- Divides two air chambers in a 38.1 mm hard-anodised aluminium bore and drives the rod. Pressure up to 1.72 MPa on either side, speed up to 500 mm/s with the bare rod. There are no cushions: the machine's throttles must land the full payload of 40 kg at 90 mm/s or less.
- Datum: the face toward the rod, on the axis.
- Rod: 15.875 mm, seats 2.5 mm in, then a 7/16-20 stud 19 mm long. It must be centred and tightened to 14 N m from the far face. Anaerobic adhesive locks and seals the thread.
- Stops: flat faces 96.78 mm apart, and the stroke between them must be 76.2 mm. Each is 38 mm in diameter, with a 24 mm recess and a slot 33 mm long and 5 mm wide that brings air. The cap's stop also has a 16 mm pocket in the middle, which clears the stud's end, 1 mm proud of the piston.
- Seals: two U-cups, 1 1/4 × 1 1/2 × 1/8 in, facing opposite ways.
- Guide: a split nylon band, 6.35 mm wide and 1.57 mm thick.
- Yearly need: 1,000.

Stops and stroke leave a length of 96.78 − 76.2 = 20.6 mm. That holds three grooves: a cup near each face and the band in the middle.

The piston is turned from 6061-T6 with the grooves, rod seat and thread in one chucking, so the seals run true to the rod. The body is 37.7 mm, 0.19 mm clear of the bore a side. The band stands within 0.05 mm, so it touches first and keeps aluminium off aluminium. Its groove is 6.6 mm wide, so the nylon can swell.

The lands outside the cups are only 1.4 mm thick. A 31 mm hub, 0.4 mm high on each face, meets the stops instead. It bears on about 267 mm², or 7.3 MPa at full push, and the stop's slot reaches past it with air. The landing comes on top: 0.16 J from 40 kg at 90 mm/s, but 5 J at 500 mm/s, so the throttles must be set before the rod is loaded.

Two 3.2 mm holes on a 20 mm span take a face spanner for tightening.

The model, in CadQuery:

```python
"""Piston. The rod enters at z = 0."""

import cadquery as cq

IN = 25.4
BORE = 1.5 * IN
STROKE = 3 * IN
ROD_THREAD_D = 7 / 16 * IN  # 7/16-20 UNF, NFPA small male rod end
EDGE = 0.4  # edge break
TUBE_L = 1.125 * IN + STROKE
PILOT_L = 4
BUSH_BORE = 15.9
CUP_GROOVE_W = 3.7
PISTON_D = 1.485 * IN
PISTON_L = TUBE_L - 2 * PILOT_L - STROKE
PISTON_HUB_D, PISTON_HUB_RISE = 31, 0.4  # on both faces: it meets the stops, and the thin lands stay clear
CUP_GROOVE_D, CUP_GROOVE_AT = 1.25 * IN, 1.8
BAND_GROOVE_D, BAND_GROOVE_W = 34.86, 6.6  # room for the nylon to swell
PISTON_SEAT_D, PISTON_SEAT_DEPTH = BUSH_BORE, 2.5  # centres the piston on the rod
PISTON_HOLE_D, PISTON_HOLE_DEPTH, PISTON_HOLE_SPAN = 3.2, 3.5, 20  # for a face spanner with 3 mm pins


def groove(d, z, width):
    """The ring to cut for a groove of bottom diameter d, from z upwards."""
    return cq.Workplane("XY", origin=(0, 0, z)).circle(BORE / 2).circle(d / 2).extrude(width)


hub = cq.Workplane("XY").circle(PISTON_HUB_D / 2).extrude(PISTON_L)

piston = (
    cq.Workplane("XY", origin=(0, 0, PISTON_HUB_RISE))
    .circle(PISTON_D / 2)
    .extrude(PISTON_L - 2 * PISTON_HUB_RISE)
    .edges("%CIRCLE")
    .chamfer(EDGE)
    .union(hub)
    .faces("<Z")
    .workplane()
    .cboreHole(ROD_THREAD_D, PISTON_SEAT_D, PISTON_SEAT_DEPTH)
)
piston = piston.faces("<Z").edges(cq.selectors.RadiusNthSelector(0)).chamfer(EDGE)
piston = piston.faces(">Z").edges(cq.selectors.RadiusNthSelector(0)).chamfer(EDGE)

piston = (
    piston.cut(groove(CUP_GROOVE_D, CUP_GROOVE_AT, CUP_GROOVE_W))
    .cut(groove(CUP_GROOVE_D, PISTON_L - CUP_GROOVE_AT - CUP_GROOVE_W, CUP_GROOVE_W))
    .cut(groove(BAND_GROOVE_D, (PISTON_L - BAND_GROOVE_W) / 2, BAND_GROOVE_W))
    .faces(">Z")
    .workplane(origin=(0, 0, PISTON_L))
    .pushPoints([(-PISTON_HOLE_SPAN / 2, 0), (PISTON_HOLE_SPAN / 2, 0)])
    .hole(PISTON_HOLE_D, PISTON_HOLE_DEPTH)
)

result = piston
```
